The elbow link joins joint 3 to joint 4 of a small robot arm and houses joint 4's motor. Origin: J3's axis in the arm's middle plane, x forward, z along J3.

- J3's reducer, 79 mm across, drives from below: output disc 50 mm, face at z = −29, eight M3 on 38 mm.
- The upper arm's cheeks stand at z = ±46.
- J4's reducer seats at x = 80, axis y = 35, z = 0: body 54 mm, eight M3 on 64 mm.
- J4's motor, 40 mm square, lies along x from 26 to −54 at y = 0. Its bracket stands at z = −24 on two M4 at (14, 31) and (14, 46).
- A 10 mm lid with J3's second bearing closes the upper side, flush at z = 45: M3 at (12, 62), (−8, −35), (−28, 42).

Cables enter through the lid and leave through J4. J3's peak is 44 N m. It is wiped daily. 200 a year.

Two reducer seats square to each other and a bearing opposite one of them must agree closely, so I mill the link from one block of 6061: half from each side, then J4's bore from the front.

It is 90 mm thick, which leaves 1 mm to each cheek. Below, an 82 mm recess clears J3's reducer, and a 50 mm pilot, 2 mm deep, centres its output. A 5 mm wall takes the eight screws. At 44 N m each must hold 44 000 / (19 × 8) = 290 N. With friction of 0.15 that needs 1.9 kN of clamping, within reach of a high-grade M3.

From above, one deep pocket takes motor, belt and cables. It leaves 4 mm under the motor. Ribs carry the lid's screws, and 8.5 mm corners allow a stout cutter.

Outer edges are rounded to 12 mm for wiping. That leaves only about 1 mm of land round parts of the lid, which needs care in handling.

The part in CadQuery (millimetres):

```python
"""Elbow."""

import math
import cadquery as cq

ELBOW_OFFSET = 35
ELBOW_LENGTH = 80
PILOT = 2  # each link sits this deep on its reducer's output
UPPER_HALF = 46
POCKET_CORNER = 8.5
ELBOW_OUTLINE = [(-58, -33, 20), (0, 0, 55), (75, -62, -40), (100, -8, 14), (100, 66, 14), (-16, 10, 70)]
ELBOW_LID = [(-52, -26, 9), (0, 0, 42), (56, 2, 10), (56, 57, 10), (-16, 10, 57)]
ELBOW_HALF, ELBOW_EDGE, ELBOW_FLOOR, ELBOW_LEDGE = 45, 12, -24, 35
LID_SCREWS = [(12, 62), (-8, -35), (-28, 42)]
LID_RIBS = [90, -98.019, 110.556]  # direction from each lid screw to the nearest wall
J4_BRACKET_SCREWS = [(14, 31), (14, 46)]
HOLLOW_14_PCD, HOLLOW_14_SCREWS, HOLLOW_14_BODY = 64, 8, 54
SHORT_17_OD, SHORT_17_OUT, SHORT_17_OUT_D = 79, 17, 50
SHORT_17_OUT_PCD, SHORT_17_OUT_SCREWS = 38, 8


def polar(radius, degrees, centre=(0, 0)):
    return (centre[0] + radius * math.cos(math.radians(degrees)), centre[1] + radius * math.sin(math.radians(degrees)))


def level(z):
    return cq.Workplane("XY", origin=(0, 0, z))


def contour(circles, z, grow=0):
    """The outline that a belt would take round a chain of circles."""
    circles = [(x, y, r + grow) for x, y, r in circles]
    pairs = list(zip(circles, circles[1:] + circles[:1]))
    normals = [math.degrees(math.atan2(b[1] - a[1], b[0] - a[0]) - math.acos((a[2] - b[2]) / math.dist(a[:2], b[:2]))) for a, b in pairs]
    outline = level(z).moveTo(*polar(circles[0][2], normals[-1], circles[0]))
    for k, (a, b) in enumerate(pairs):
        sweep = (normals[k] - normals[k - 1]) % 360 - (360 if a[2] < 0 else 0)
        outline = outline.threePointArc(
            polar(a[2], normals[k - 1] + sweep / 2, a), polar(a[2], normals[k - 1] + sweep, a)
        ).lineTo(*polar(b[2], normals[k], b))
    return outline.close()


def bossed(room, bosses, ribs, d, radius, depth):
    """A pocket, less a rib from its wall to each boss, with its corners rounded for the cutter."""
    for at, angle in zip(bosses, ribs):
        rib = level(ELBOW_FLOOR - 1).pushPoints([polar(20, angle, at)]).slot2D(40 + d, d, angle).extrude(depth + 2)
        room = room.cut(rib)
    return (
        room.faces(">Z").wires().toPending()
        .offset2D(-radius)
        .offset2D(radius)
        .extrude(-depth, combine=False)
    )


J4_BORE_END = 45

output = SHORT_17_OUT - UPPER_HALF
pocket_depth = ELBOW_HALF - ELBOW_FLOOR

elbow = contour(ELBOW_OUTLINE, -ELBOW_HALF).extrude(2 * ELBOW_HALF).faces("|Z").edges().fillet(ELBOW_EDGE)
elbow = elbow.cut(cq.Workplane("YZ", origin=(ELBOW_LENGTH, 0, 0)).rect(400, 400).extrude(100))

# seat and screws of the reducer's output
elbow = elbow.cut(level(-ELBOW_HALF).circle((SHORT_17_OD + 3) / 2).extrude(output - PILOT + ELBOW_HALF))
elbow = elbow.cut(level(output - PILOT).circle(SHORT_17_OUT_D / 2).extrude(PILOT))
elbow = elbow.cut(
    level(output)
    .polarArray(SHORT_17_OUT_PCD / 2, 0, 360, SHORT_17_OUT_SCREWS)
    .circle(3.4 / 2)
    .extrude(ELBOW_FLOOR - output)
)

# pocket and lid
room = contour(ELBOW_LID, ELBOW_FLOOR, -2.5).extrude(pocket_depth)
elbow = elbow.cut(bossed(room, LID_SCREWS, LID_RIBS, 9, POCKET_CORNER, pocket_depth))
elbow = elbow.cut(contour(ELBOW_LID, ELBOW_LEDGE).extrude(ELBOW_HALF - ELBOW_LEDGE))
elbow = elbow.cut(level(ELBOW_LEDGE).pushPoints(LID_SCREWS).circle(3 / 2).extrude(-9))
elbow = elbow.cut(level(ELBOW_FLOOR).pushPoints(J4_BRACKET_SCREWS).circle(4 / 2).extrude(-10))

# J4 reducer on the elbow's front face
front = cq.Workplane("YZ", origin=(ELBOW_LENGTH, ELBOW_OFFSET, 0))
elbow = elbow.cut(front.circle(HOLLOW_14_BODY / 2).extrude(J4_BORE_END - ELBOW_LENGTH))
front = cq.Workplane("YZ", origin=(ELBOW_LENGTH, ELBOW_OFFSET, 0))
elbow = elbow.cut(front.polarArray(HOLLOW_14_PCD / 2, 0, 360, HOLLOW_14_SCREWS).circle(3 / 2).extrude(-8))

result = elbow
```
